- Closes the gear space of a slim wing servo and holds the upper ends of its shafts. Datum: the joint with the case below, at the middle of its 30 x 10 mm outline (corners R1.5). The top face is 13.7 up.
- Case: a pilot of 27.16 x 9.06 with round ends rises 0.7. Four M1.4 threads lie on 27.3 x 7.3.
- Output at x 8.5: a 5 x 9 x 2.5 ball bearing with its underside at 10.05, rated 169 N. The greased 5.0 journal runs on through the top face. Load: 70 N lasting, 290 N in a stall.
- Gear pins: 1.195 at x -3.05, ending at 8.2, with gears up to 5.75; 1.595 at x 2.5, ending at 12.7, with wheels up to 5.65 and above them only a pinion, 4.2 across, up to 10.0.
- Wheels are up to 8.94 across. So is the output's own, which stands under the bearing from 5.9 to 10.0, hub included.
- Wing: two M2 screws across the thickness at x ±18.5, height 6.7, mid-thickness, up to 90 N each.
- 3,000 a year without a casting tool; every gram counts.

The bearing has to take 290 N in a stall but is rated at 169 N, and the outline has no room for a larger one. So the roof helps. Its bore is 5.02 mm, 0.02 mm over the journal, and takes the rest as a plain bearing: 121 N over 5 × 1.05 mm is 23 MPa. A 0.1 mm relief keeps the roof off the inner ring.

I mill the cover from 6061-T6 and anodise it. Pocket, bearing seat and pin holes are cut in one clamping, so that the shafts stay parallel.

The pocket is 9.1 mm wide. It clears the largest wheel by 0.08 mm a side and leaves 0.45 mm walls. A 4 mm bridge across it holds the short pin. On both sides of the bridge the pocket goes deeper: for the output gears on one side, and to save about 0.8 g on the other.

The lugs are 6 x 1.5 mm. At the root fillet's end, 90 × 2.5 / 2.25 = 100 MPa. Screw heads sit in 0.8 mm corner recesses.

The model, in FreeCAD:

```python
"""Top cover. Origin in its joint face."""

import FreeCAD as App
import Part
from FreeCAD import Vector

LENGTH, THICKNESS, HEIGHT = 30, 10, 35.5
CORNER_R = 1.5
EDGE = 0.1  # chamfer round the top face
DECK = 21.8  # joint of top cover and middle case
LEAD_IN = 0.3  # chamfer at the mouths of the pin holes
BREAK = 0.12  # of a thin wall, whose mate has the full lead-in
LUG_SPAN, LUG_T = 42, 1.5
LUG_ROOT_R, LUG_CORNER_R, LUG_TIP = 1, 1.5, 0.25
LUG_W, LUG_BLEND_R = 6, 1.5
LUG_HOLE_D, LUG_PITCH = 2.2, 37  # for M2 screws into the wing's servo frame
UPPER_LUG_Z = 28.5
SCREW_GRID = (27.3, 7.3)
SCREW_CLEAR_D = 1.5
RECESS_R = 1.9  # corner recess, concentric with its screw
TOP_RECESS = 0.8


class Mesh:
    """A pinion, the wheel that it drives, and that wheel's width."""

    def __init__(self, pinion, wheel, width):
        self.pinion = pinion  # number of teeth
        self.wheel = wheel
        self.width = width

    @property
    def centres(self):
        return MODULE * (self.pinion + self.wheel) / 2


MODULE = 0.3

MESHES = (
    Mesh(7, 28, width=0.6),
    Mesh(8, 29, width=0.7),
    Mesh(9, 28, width=1.2),
    Mesh(9, 28, width=2.3),
    Mesh(11, 29, width=4),
)
BOSS, END_PLAY = 0.1, 0.05  # each gear runs on a boss at both ends, so that its teeth rub on nothing
OUTPUT_X = 8.5
PIN_B_X = OUTPUT_X - MESHES[4].centres
PIN_A_X = PIN_B_X - MESHES[1].centres
WHEEL_Z = [DECK + BOSS + sum(m.width + 2 * BOSS + END_PLAY for m in MESHES[:k]) for k in range(5)]
PINION_TOP = [z + m.width + BOSS for z, m in zip(WHEEL_Z[1:], MESHES[1:])]
BORE_A, PIN_A_L, PIN_A_Z = 1.2, 12, 18
BORE_B, PIN_B_L, PIN_B_Z = 1.6, 18, 16.5
PIN_ROOM = 0.1
UPPER_BEARING = (5, 9, 2.5)
SEAT_PRESS = 0.01  # of the outer rings in the aluminium
UPPER_SEAT_D = UPPER_BEARING[1] - SEAT_PRESS
ROOF_HOLE_D = 5.02
RING_RELIEF_D, RING_RELIEF = 7.2, 0.1  # keeps the roof off the inner ring
POCKET_L, POCKET_W = 27.2, 9.1
POCKET_R = 2.2
BRIDGE = (PIN_A_X - 1.6, PIN_A_X + 2.4)  # carries the upper end of pin A
BRIDGE_Z = PINION_TOP[2] + END_PLAY
CEILING_Z = PINION_TOP[3] + END_PLAY
SEAT_TOP = CEILING_Z + UPPER_BEARING[2]
CORNERS = [(sx * SCREW_GRID[0] / 2, sy * SCREW_GRID[1] / 2) for sx in (-1, 1) for sy in (-1, 1)]


def uprights(shape):
    """The straight edges along z."""
    return [e for e in shape.Edges if e.BoundBox.XLength < 0.01 and e.BoundBox.YLength < 0.01]


def cross(length, width, span, breadth, height):
    """A block with a longer, narrower one across it, both centred on the z axis."""
    a, b, c, d = length / 2, width / 2, span / 2, breadth / 2
    points = [(c, -d), (c, d), (a, d), (a, b), (-a, b), (-a, d),
              (-c, d), (-c, -d), (-a, -d), (-a, -b), (a, -b), (a, -d), (c, -d)]
    outline = Part.makePolygon([Vector(x, y, 0) for x, y in points])
    return Part.Face(outline).extrude(Vector(0, 0, height))


def slot(length, width, height):
    """A pocket with half round ends."""
    r = width / 2
    x = length / 2 - r
    outline = Part.Wire([
        Part.LineSegment(Vector(-x, -r, 0), Vector(x, -r, 0)).toShape(),
        Part.Arc(Vector(x, -r, 0), Vector(x + r, 0, 0), Vector(x, r, 0)).toShape(),
        Part.LineSegment(Vector(x, r, 0), Vector(-x, r, 0)).toShape(),
        Part.Arc(Vector(-x, r, 0), Vector(-x - r, 0, 0), Vector(-x, -r, 0)).toShape(),
    ])
    return Part.Face(outline).extrude(Vector(0, 0, height))


def bay(ends, width, height):
    """A pocket with milled corners at its left end and a half round at its right."""
    r = width / 2
    left, x = ends[0], ends[1] - r
    outline = Part.Wire([
        Part.LineSegment(Vector(left, -r, 0), Vector(x, -r, 0)).toShape(),
        Part.Arc(Vector(x, -r, 0), Vector(ends[1], 0, 0), Vector(x, r, 0)).toShape(),
        Part.LineSegment(Vector(x, r, 0), Vector(left, r, 0)).toShape(),
        Part.LineSegment(Vector(left, r, 0), Vector(left, -r, 0)).toShape(),
    ])
    solid = Part.Face(outline).extrude(Vector(0, 0, height))
    return solid.makeFillet(POCKET_R, [e for e in uprights(solid) if e.CenterOfMass.x < left + 0.01])


def recesses(z):
    """The four screw recesses, open toward the corners."""
    size = 4 * RECESS_R
    dx, dy = SCREW_GRID[0] / 2 + RECESS_R, SCREW_GRID[1] / 2 + RECESS_R
    blocks = []
    for x in (-dx, dx):
        for y in (-dy, dy):
            block = Part.makeBox(size, size, TOP_RECESS, Vector(x - size / 2, y - size / 2, z - TOP_RECESS))
            blocks.append(block.makeFillet(RECESS_R, uprights(block)))
    return blocks


def lug_plan(height):
    """Case and lugs, seen along the shaft."""
    plan = cross(LENGTH, THICKNESS, LUG_SPAN, LUG_T, height)
    plan = plan.makeFillet(CORNER_R, [e for e in uprights(plan) if abs(e.CenterOfMass.y) > LUG_T])
    plan = plan.makeFillet(LUG_ROOT_R, [e for e in uprights(plan) if abs(e.CenterOfMass.y) < LUG_T
                                        and abs(e.CenterOfMass.x) < LENGTH / 2 + LUG_ROOT_R])
    return plan.makeChamfer(LUG_TIP, [e for e in uprights(plan) if abs(e.CenterOfMass.x) > LUG_PITCH / 2])


def lug_side(z):
    """Case and a pair of lugs at height z, seen on a broad face."""
    depth = 2 * THICKNESS
    side = cross(LENGTH, 2 * HEIGHT, LUG_SPAN, LUG_W, depth)
    side = side.makeFillet(LUG_CORNER_R, [e for e in uprights(side) if abs(e.CenterOfMass.x) > LUG_PITCH / 2])
    side = side.makeFillet(LUG_BLEND_R, [e for e in uprights(side) if abs(e.CenterOfMass.y) < LUG_W
                                         and abs(e.CenterOfMass.x) < LENGTH / 2 + LUG_BLEND_R])
    for x in (-LUG_PITCH / 2, LUG_PITCH / 2):
        side = side.cut(Part.makeCylinder(LUG_HOLE_D / 2, depth, Vector(x, 0, 0)))
    return side.rotated(Vector(0, 0, 0), Vector(1, 0, 0), 90).translated(Vector(0, THICKNESS, z))


top, seat_top = HEIGHT - DECK, SEAT_TOP - DECK
cover = lug_plan(top).common(lug_side(UPPER_LUG_Z - DECK)).removeSplitter()
cover = cover.cut(recesses(top)).removeSplitter()
cover = cover.makeChamfer(EDGE, [e for e in cover.Edges if e.CenterOfMass.z > top - 0.01])
cover = cover.cut([Part.makeCylinder(SCREW_CLEAR_D / 2, top, Vector(x, y, 0)) for x, y in CORNERS])

# Gear pocket, deeper on both sides of the bridge
cover = cover.cut(slot(POCKET_L, POCKET_W, BRIDGE_Z - DECK))
cover = cover.cut(bay((BRIDGE[1], POCKET_L / 2), POCKET_W, CEILING_Z - DECK))
left_bay = bay((-BRIDGE[0], POCKET_L / 2), POCKET_W, CEILING_Z - DECK)
cover = cover.cut(left_bay.rotated(Vector(0, 0, 0), Vector(0, 0, 1), 180)).removeSplitter()

# The pocket's mouth is the longest wire of the joint face after its outline
joint = min(cover.Faces, key=lambda face: face.CenterOfMass.z)
mouth_wire = sorted(joint.Wires, key=lambda wire: wire.Length)[-2]
cover = cover.makeChamfer(BREAK, mouth_wire.Edges)

for x, bore, mouth, end in ((PIN_A_X, BORE_A, BRIDGE_Z, PIN_A_Z + PIN_A_L), (PIN_B_X, BORE_B, CEILING_Z, PIN_B_Z + PIN_B_L)):
    base = Vector(x, 0, mouth - DECK)
    cover = cover.cut(Part.makeCylinder(bore / 2, end + PIN_ROOM - mouth, base))
    cover = cover.cut(Part.makeCone(bore / 2 + LEAD_IN, bore / 2, LEAD_IN, base))

# The pocket's walls lead the bearing into its seat
output = Vector(OUTPUT_X, 0, 0)
cover = cover.cut(Part.makeCylinder(UPPER_SEAT_D / 2, seat_top, output))
cover = cover.cut(Part.makeCylinder(RING_RELIEF_D / 2, seat_top + RING_RELIEF, output))
cover = cover.cut(Part.makeCylinder(ROOF_HOLE_D / 2, top, output))

result = cover.removeSplitter()
Part.show(result)
```
